Before pumping, the user presses a floating follower down onto the grease in a pail. This part, fixed to the side of the follower's hub, is where a thumb or a stick pushes. Positions are from the hub's upright axis and the axis of a level stud.

- Hub: round, 56 mm diameter, its top 6.5 mm above the stud's axis.
- Stud: M5, projecting 12.5 mm radially from the hub. The part must sit firmly against the hub.
- Push: straight down, by a greasy thumb or the end of a stick, which must not slide off.
- Lifting bail: 3.5 mm wire, one leg passing 39 mm from the hub's axis. It hinges 19 mm below the stud's axis and must still rise to 58°.
- Room below: a lifting eye reaches up to 13.5 mm under the stud's axis.
- Yearly need: 2,000, for outdoor use.

A hollow that opens upwards and a threaded boss that points sideways are awkward to machine from one bar. Die-cast zinc gives both in one shot, with the hole cored and then tapped. The die parts in the upright plane through the boss, and slides form the hollow and the hole.

The cup is 40 mm across. Its hollow is 9 mm deep with sloping sides, which guide a thumb or stick to the middle. Once the boss is faced to fit, the cup's centre lies 50 to 50.8 mm from the hub's axis, so the rim, seen from above, stays at least 2 mm outside the hub.

The underside tapers from the rim to 7 mm across. It stays out of the bail's way, and the wire just passes the rim at 58°.

The boss is 10 mm thick. Its thread is 15 mm deep, and at least 14.2 mm after facing, for 12.5 mm of stud, so the boss meets the hub before the stud reaches the end of the thread. Nothing in the thread makes the cup come tight with the hollow upwards: a boss ending 22 mm from the cup's centre may stop at any angle, and turned back upright it stands up to 0.8 mm, one pitch, off the hub. So the boss has 0.8 mm more for facing and ends 22.8 mm from the cup's centre. At fitting, its end is faced until the cup comes tight upright, and threadlocker on the stud keeps it there. Nickel plating protects the zinc outdoors. Facing bares the zinc at the boss's end, so that end is lacquered before the cup is screwed on for good.

CAD program (FreeCAD, mm):

```python
"""Push cup."""

import math

import FreeCAD as App
import Part
from FreeCAD import Vector

M5 = 5
HUB_D = 56
DISH_X, DISH_D, DISH_H, DISH_FLOOR, DISH_FOOT, DISH_RIM = 50, 40, 12.5, 3.5, -2, 1.2
CUP_BOSS_D = 10
BOSS_FACING = 0.8  # one pitch of the stud; at fitting, the boss's end is faced until the cup comes tight upright
CUP_BOSS_X = DISH_X - HUB_D / 2 + BOSS_FACING
CUP_THREAD_L = 15
CUP_HOLE_L = 19


def turned(*points):
    """A revolved outline of (diameter, z) corners."""
    corners = [Vector(d / 2, 0, z) for d, z in points]
    outline = Part.Face(Part.makePolygon(corners + corners[:1]))
    return outline.revolve(Vector(0, 0, 0), Vector(0, 0, 1), 360)


def cross_hole(d, start, way, depth):
    return Part.makeCylinder(d / 2, depth, Vector(*start), Vector(*way))


DISH_HOLLOW = [(0, DISH_FLOOR), (4, DISH_FLOOR), (DISH_D - 3, DISH_H)]


def make_boss():
    """The boss along the x axis, its inner end rounded."""
    r = CUP_BOSS_D / 2
    fillet = 4
    bend = fillet * math.sqrt(0.5)
    p1 = Vector(-CUP_BOSS_X, 0, 0)
    p2 = Vector(0, 0, 0)
    p3 = Vector(0, r - fillet, 0)
    mid = Vector(-fillet + bend, r - fillet + bend, 0)
    p4 = Vector(-fillet, r, 0)
    p5 = Vector(-CUP_BOSS_X, r, 0)
    boss = Part.Wire([
        Part.LineSegment(p1, p2).toShape(),
        Part.LineSegment(p2, p3).toShape(),
        Part.Arc(p3, mid, p4).toShape(),
        Part.LineSegment(p4, p5).toShape(),
        Part.LineSegment(p5, p1).toShape(),
    ])
    return Part.Face(boss).revolve(Vector(0, 0, 0), Vector(1, 0, 0), 360)


def make_dish():
    """The push cup without its hole: x = 0 on the cup's own axis, 50 to 50.8 from the hub's once faced, z = 0 on the stud's axis, its boss toward -x."""
    dish = turned((0, DISH_FOOT - 0.15), (7, DISH_FOOT), (DISH_D, DISH_H - DISH_RIM), (DISH_D, DISH_H), (0, DISH_H))
    dish = dish.fuse(make_boss()).removeSplitter()
    return dish.cut(turned(*DISH_HOLLOW, (0, DISH_H)))


cup = make_dish()
for d, depth in ((M5, CUP_THREAD_L), (4.2, CUP_HOLE_L)):
    cup = cup.cut(cross_hole(d, (-CUP_BOSS_X, 0, 0), (1, 0, 0), depth))

result = cup.removeSplitter()
Part.show(result)
```
